400,000 a year: the foot that goes on each of the four legs of a walking cane. It has to hold on wet tile as well as on pavement, and soften the step. Users replace it by hand when it is worn.

The leg ends in a vertical steel tube, 12.14 mm outside over its coat, with a 2 mm wall. Its cut end stands 7 mm above the floor. The tube is straight for 18 mm above that end, then curves away gently. A steel washer, 15 mm across, 1 mm thick, with a 5.3 mm hole, is to lie directly under the tube's end and must stay with the foot when it is pulled off.

One foot takes up to 615 N in the proof test and up to 400 N in daily use, when the user leans. Stay within 20 mm of the leg's axis.

Natural rubber gives the grip and the give, and it can be compression moulded around the washer. The washer is wider than the socket, so the rubber over its rim locks it in. It matters: 615 N on the bare tube end is 615 / 63 = 9.8 MPa, enough to punch through in time, while the washer spreads it to 615 / 155 = 4.0 MPa.

The socket is 11.5 mm, about 0.6 under the leg, and 22 mm deep, so it holds by stretch and still pulls off by hand. Below the washer are 6 mm of rubber. A small pit in the socket's floor, through the washer's hole, is left by the mould's post that centres the washer.

Outside, a 27 mm band, 10.5 mm high, gives a broad sole. The mould parts on this band. Above it the waist narrows to 21.5 mm at the mouth, which leaves a 5 mm wall. Three ring grooves, 1 mm deep, give water somewhere to go.

The part in FreeCAD (millimetres):

```python
"""Tip."""

import math

import FreeCAD as App
import Part
from FreeCAD import Vector

TIP_D, TIP_H = 27, 29
TIP_BAND = 10.5  # height of the wide band
TIP_WAIST_D, TIP_MOUTH_D = 23, 21.5
TIP_FLARE_D, TIP_FLARE_H = 25, 3  # the waist flares out to a ledge on the band
TIP_SOCKET = 11.5  # stretched over the leg
TIP_FLOOR = 7
TREAD_RADII, TREAD_W, TREAD_DEPTH = (3, 6, 9), 1.4, 1  # ring grooves in the sole
WASHER_D, WASHER_HOLE, WASHER_T = 15, 5.3, 1  # ISO 7093 M5, moulded into the socket's floor
WASHER_IN_TIP = Vector(0, 0, -WASHER_T)
PIT_DEPTH = 1.5  # left by the post that centres the washer in the mould


def turned(corners):
    """Revolve a closed profile about Z; each corner is (x, z, fillet radius)."""
    points = [Vector(x, 0, z) for x, z, _ in corners]
    bends = []
    for i, (_, _, radius) in enumerate(corners):
        corner = points[i]
        back = (points[i - 1] - corner).normalize()
        ahead = (points[(i + 1) % len(points)] - corner).normalize()
        half = back.getAngle(ahead) / 2
        reach = radius / math.tan(half)
        middle = corner + (back + ahead).normalize() * (radius / math.sin(half) - radius)
        bends.append((corner + back * reach, middle, corner + ahead * reach))

    edges = []
    for i, (start, middle, end) in enumerate(bends):
        edges.append(Part.LineSegment(bends[i - 1][2], start).toShape())
        if corners[i][2] > 0:
            edges.append(Part.Arc(start, middle, end).toShape())
    return Part.Face(Part.Wire(edges)).revolve(Vector(0, 0, 0), Vector(0, 0, 1), 360)


def make_washer():
    return turned([
        (WASHER_HOLE / 2, 0, 0), (WASHER_D / 2, 0, 0),
        (WASHER_D / 2, WASHER_T, 0.2 * WASHER_T), (WASHER_HOLE / 2, WASHER_T, 0),
    ])


def tip_body(post):
    """The socket's floor lies at z = 0; post is the diameter of the pit in it."""
    sole, step, mouth = -TIP_FLOOR, TIP_BAND - TIP_FLOOR, TIP_H - TIP_FLOOR
    body = turned([
        (0, sole, 0), (TIP_D / 2, sole, 1.5), (TIP_D / 2, step, 0.7),
        (TIP_FLARE_D / 2, step, 0), (TIP_WAIST_D / 2, step + TIP_FLARE_H, 15),
        (TIP_MOUTH_D / 2, mouth, 1), (TIP_SOCKET / 2, mouth, 1), (TIP_SOCKET / 2, 0, 0),
        (post / 2, 0, 0), (post / 2, -PIT_DEPTH, 0), (0, -PIT_DEPTH, 0),
    ])
    for r in TREAD_RADII:
        groove = turned([
            (r - TREAD_W / 2, sole - TREAD_DEPTH, 0.5), (r + TREAD_W / 2, sole - TREAD_DEPTH, 0.5),
            (r + TREAD_W / 2, sole + TREAD_DEPTH, 0.5), (r - TREAD_W / 2, sole + TREAD_DEPTH, 0.5),
        ])
        body = body.cut(groove)
    return body


result = tip_body(WASHER_HOLE).cut(make_washer().translated(WASHER_IN_TIP))
Part.show(result)
```
